- Drives a rubber track by the steel cores moulded into it.
- Track: pitch 48, measured 13 outside its inner face. The cores' inner side is round, radius 10, and flush with that face. They lie in a groove 30 wide and 18 deep. Each core has two steel horns, one on each side of the groove, that stand 20 in from the inner face; the sprocket runs between them, and their feet are 28 apart.
- One turn must lay 1.2 m of track.
- Hub: spigot 204 in diameter; nine M12 screws on a 232 circle clamp the sprocket to a flat flange.
- Torque: 2,900 N m in work, 4,000 at peak, both ways.
- Mud and grit between core and tooth all the time.
- Two a machine, 80 a year; no money for dies.

A turn of 1.2 m at 48 mm pitch means 25 teeth. The pitch radius is 25 × 48 / 2π = 191 mm, and the cores rest 13 mm further in, so the gullets bottom at 178.

The wheel is a flat ring and needs no pattern. It is cut by laser from C45 with 1 mm left on, then milled in the gullets and the bore and drilled. C45 takes induction hardening, which the grit demands.

A thickness of 25 mm leaves 2.5 mm on each side in the track's groove, and 1.5 mm at the feet of the horns. The gullets have a 12 mm radius for the 10 mm cores, so mud can squeeze out, and flanks that open at 25° let the cores leave freely. The tips stop at 194 mm, 2 mm short of the groove's floor.

At peak the track pulls 4,000 / 0.191 = 21 kN. If one tooth took it all, its 24 × 25 mm foot would shear at 35 MPa. Wear will end its life, not strength.

CAD program (CadQuery, mm):

```python
"""Sprocket."""

from math import acos, atan2, cos, degrees, dist, radians, sin
import cadquery as cq


def toward(point, length, angle):
    """The point so far from another, at an angle from +x."""
    return (point[0] + length * cos(radians(angle)), point[1] + length * sin(radians(angle)))


CARCASS_T = 28
LUG_H = 24
LINK_PHASE = 0.26
SPROCKET_TEETH, SPROCKET_R, SPROCKET_TIP_R, SPROCKET_T = 25, 178, 194, 25
GULLET_R, GULLET_FLANK = 12, 25
SPROCKET = (-790, SPROCKET_R + CARCASS_T + LUG_H)
WHEEL_CENTRES, INCLINE = 1560, 5
IDLER, IDLER_R = toward(SPROCKET, WHEEL_CENTRES, INCLINE), 126
ROLLER_R = 56
FRONT_ROLLER_X = 600
RUBBER_GIVE = 0.3
ROLLER_Z = ROLLER_R + CARCASS_T + LUG_H - RUBBER_GIVE
WHEELS = [(SPROCKET, SPROCKET_R), (IDLER, IDLER_R), ((FRONT_ROLLER_X, ROLLER_Z + RUBBER_GIVE), ROLLER_R)]
RUNS = [degrees(atan2(b[1] - a[1], b[0] - a[0]) + acos((ra - rb) / dist(a, b))) % 360 for (a, ra), (b, rb) in zip(WHEELS, WHEELS[1:] + WHEELS[:1])]
FIRST_GULLET = RUNS[0] - LINK_PHASE * 360 / SPROCKET_TEETH
DRIVE_BOLTS = 9
HUB_PILOT = 204
HUB_PCD = 232
PILOT_CHAMFER = 1
CLEAR = {8: 9, 10: 11, 12: 13.5, 16: 17.5}  # clearance holes


def gullet_flank(radius):
    """The foot and the open end of the upper flank of a gullet that lies on +x."""
    foot = toward((SPROCKET_R + GULLET_R, 0), radius, 90 + GULLET_FLANK)
    return foot, toward(foot, 2 * GULLET_R, GULLET_FLANK)


foot, mouth = gullet_flank(GULLET_R)
gullet = (
    cq.Workplane("XY")
    .moveTo(*foot)
    .threePointArc((SPROCKET_R, 0), (foot[0], -foot[1]))
    .lineTo(mouth[0], -mouth[1])
    .lineTo(*mouth)
    .close()
    .extrude(SPROCKET_T, both=True)
    .val()
)

sprocket = (
    cq.Workplane("XY")
    .circle(SPROCKET_TIP_R)
    .circle(HUB_PILOT / 2)
    .extrude(SPROCKET_T / 2, both=True)
    .edges(cq.selectors.RadiusNthSelector(0))
    .chamfer(PILOT_CHAMFER)
    .polarArray(0, FIRST_GULLET, 360, SPROCKET_TEETH)
    .cutEach(lambda loc: gullet.moved(loc))
    .faces(">Z")
    .workplane(origin=(0, 0, 0))
    .polarArray(HUB_PCD / 2, 0, 360, DRIVE_BOLTS)
    .hole(CLEAR[12])
)

result = sprocket
```
